This cover encloses a tube-handling mechanism at the front left of a laboratory instrument. It forms the front, top and right side; a separate flat left wall, x 0–1.2, is joined to it and carries the fixing screws.

Datum: lower front left outside corner; x right, y back, z up, in mm.
- Instrument front: y 210. Housing above it starts at z 349.5.
- Mechanism inside: up to x 121 and z 318.
- A neighbouring pedestal begins at x 126.6.
- A handler passes through the right side. Its parts reach forward to y 38 and up to z 248.
- Below the handler, the instrument's floor (y 37.7–210, z 0–2) and the mechanism's mounting plate (y 40–166, z 46–54) also pass through the right side.
- A fixed guard fills x 121–123, y 86–209.4, z 130–250.
- A safety switch at x 60, z 7 is correctly pressed when the surface touching it lies at y 1.2.
- No load beyond handling; indoor air. Removed for service.
- 120 a year.

Front, top and right side come from one laser-cut blank of 1.2 mm DC01, so only the left wall needs welding. Powder coating follows the weld.

The sheet thickness puts the inside of the front at y 1.2, where it presses the safety switch. The cover is 123 mm wide, giving 0.8 mm inside clearance to the mechanism and 3.6 mm to the neighbouring pedestal. Its top rises from z 326 at the front to 344 at the rear and stops 0.6 mm short of the instrument's front.

The right side is mostly open. A return on the front ends at y 36, 2 mm ahead of the handler and 1.7 mm ahead of the floor. A band folded down from the top ends at z 251, 3 mm above the handler and 1 mm above the guard. Its rear edge comes nearest to the instrument's front, at 0.4 mm. Return and band belong to different bends, so a 0.3 mm slit separates them.

The model, in OpenSCAD:

```openscad
// Left cover. The axes run as in the brief, but y starts at the instrument's front and z at the bench: the brief's datum corner lies at (0, -210, 20).

$fn = 96;
eps = 0.01;

SHEET = 1.2;
BEND = 2 * SHEET;
FOOT_H = 20;
COVER_W = 123;
COVER_Y = -210;
COVER_FRONT_Z = 346;
COVER_REAR_Z = 364;
COVER_RETURN = 36;
COVER_GAP = 0.6;
RECESS_TOP = 271;

SLOPE = atan2(COVER_REAR_Z - COVER_FRONT_Z, -COVER_Y);
SLOPE_L = (-COVER_Y - COVER_GAP) / cos(SLOPE);
SLOPE_BEND = BEND / tan(45 + SLOPE / 2);

right = COVER_W - BEND;
top = COVER_FRONT_Z - SLOPE_BEND;
cheek = COVER_Y + COVER_RETURN;

// y and z of a point measured along the left cover's top and square to it.
function under_slope(along, below) = [
    COVER_Y + along * cos(SLOPE) + below * sin(SLOPE),
    COVER_FRONT_Z + along * sin(SLOPE) - below * cos(SLOPE)
];

// Section of a bent sheet with its outer corner at the origin: back runs along x,
// the leg at the given angle to it. Both lengths are taken from the corner.
module flange(angle, back = 2 * BEND, leg = 0, t = SHEET) {
    setback = 2 * t / tan(angle / 2);
    steps = ceil($fn * (180 - angle) / 360);
    turn = [for (i = [0 : steps]) 270 - i * (180 - angle) / steps];
    along = [cos(angle), sin(angle)];
    inward = [sin(angle), -cos(angle)];
    polygon(concat(
        [[back, 0]],
        [for (a = turn) [setback + 2 * t * cos(a), 2 * t + 2 * t * sin(a)]],
        leg > setback ? [leg * along, leg * along + t * inward] : [],
        [for (i = [steps : -1 : 0]) [setback + t * cos(turn[i]), 2 * t + t * sin(turn[i])]],
        [[back, t]]
    ));
}

module left_cover() {
    // front and sloping top
    translate([0, COVER_Y, COVER_FRONT_Z])
        rotate([0, 90, 0])
            linear_extrude(right)
                flange(90 + SLOPE, back = COVER_FRONT_Z - FOOT_H, leg = SLOPE_L);

    // front's right bend, and the cheek behind it
    translate([COVER_W, COVER_Y, FOOT_H])
        mirror([1, 0, 0]) {
            linear_extrude(top - FOOT_H)
                flange(90);
            linear_extrude(COVER_FRONT_Z - 8 - FOOT_H)
                flange(90, leg = COVER_RETURN);
        }

    // top's right bend
    translate([COVER_W, COVER_Y, COVER_FRONT_Z])
        rotate([SLOPE, 0, 0])
            translate([0, 3, 0])
                mirror([1, 0, 0])
                    rotate([-90, 0, 0])
                        linear_extrude(SLOPE_L - 3)
                            flange(90, leg = BEND + eps);

    // the band above the handler's opening
    rear = under_slope(SLOPE_L, BEND);
    translate([COVER_W - SHEET, 0, 0])
        rotate([90, 0, 90])
            linear_extrude(SHEET)
                polygon([
                    under_slope(3, BEND),
                    [under_slope(3, BEND)[0], COVER_FRONT_Z - 7.7],
                    [cheek + 0.3, COVER_FRONT_Z - 7.7],
                    [cheek + 0.3, RECESS_TOP],
                    [rear[0], RECESS_TOP],
                    rear
                ]);
}

left_cover();
```
